- Closes the bottom of a hydraulic cylinder for good, and joins it to the eye that it swings on.
- Datum: the barrel's end face, on the cylinder's axis.
- Barrel: 75 mm outside, 63 mm bore. Its end is bevelled from 65 mm diameter at the face to the outside, 3 mm along.
- Inside the barrel, the piston rod's end comes to 7 mm from the datum, and an oil hole of 7 mm is centred at 14 mm.
- Eye: a tube of 60 mm outside diameter and 104 mm length, square across the axis, its centre 56 mm behind the datum.
- Loads: oil at 230 bar presses the cap onto the eye with 71.7 kN; the barrel pulls on it with up to 56 kN.
- Must stay oil-tight; outdoors.
- 1,200 a year.

Two joints shape this piece: a pressure-tight seam to the barrel and a broad seat for the eye. It is turned from S355 bar at the barrel's 75 mm, so the outside runs through flush.

A spigot of 62.8 mm enters the bore by 4 mm. It centres the cap and backs the root of the weld, and still leaves 3 mm to the drawn-in rod. The cap's edge is bevelled to mirror the barrel's, and together they make a V 5 mm deep and 6 wide. The weld's ring is π/4 x (75² - 65²) = 1,100 mm², so 56 kN gives 51 MPa.

On the other side a saddle of 30 mm radius is milled across. The eye lies in it, so the 71.7 kN push passes by contact and the weld there only has to take the pull. Over the saddle's bottom 30 mm of solid steel is left in the middle, behind the oil, and 23 mm at its thinnest, at the rim beside the bevel.

The part in FreeCAD (millimetres):

```python
"""End cap."""

import FreeCAD as App
import Part
from FreeCAD import Vector

PLAY = 0.1  # running and slip fits, off the shaft
BORE = 63
BARREL_D = 75
BASE_EYE_D = 60
BASE_EYE_L = 104
CAP_FROM = 21
BARREL_FROM = 56
CAP_SPIGOT = 4
CAP_SEAM_ROOT, CAP_SEAM_HALF = 65, 3  # the V between cap and barrel is welded through the wall, on the spigot: diameter of its root, half its mouth


def half_section(*corners):
    """The face that is revolved about z for a round piece, from corners (diameter, z)."""
    points = [Vector(d / 2, 0, z) for d, z in corners]
    return Part.Face(Part.makePolygon(points + points[:1]))


low = CAP_FROM - BARREL_FROM
spigot_d = BORE - 2 * PLAY
chamfer = 1

profile = half_section(
    (0, low),
    (BARREL_D, low),
    (BARREL_D, -CAP_SEAM_HALF),
    (CAP_SEAM_ROOT, 0),
    (spigot_d, 0),
    (spigot_d, CAP_SPIGOT - chamfer),
    (spigot_d - 2 * chamfer, CAP_SPIGOT),
    (0, CAP_SPIGOT),
)
part = profile.revolve(Vector(0, 0, 0), Vector(0, 0, 1), 360)
eye = Part.makeCylinder(BASE_EYE_D / 2, BASE_EYE_L, Vector(-BASE_EYE_L / 2, 0, -BARREL_FROM), Vector(1, 0, 0))

result = part.cut(eye)
Part.show(result)
```
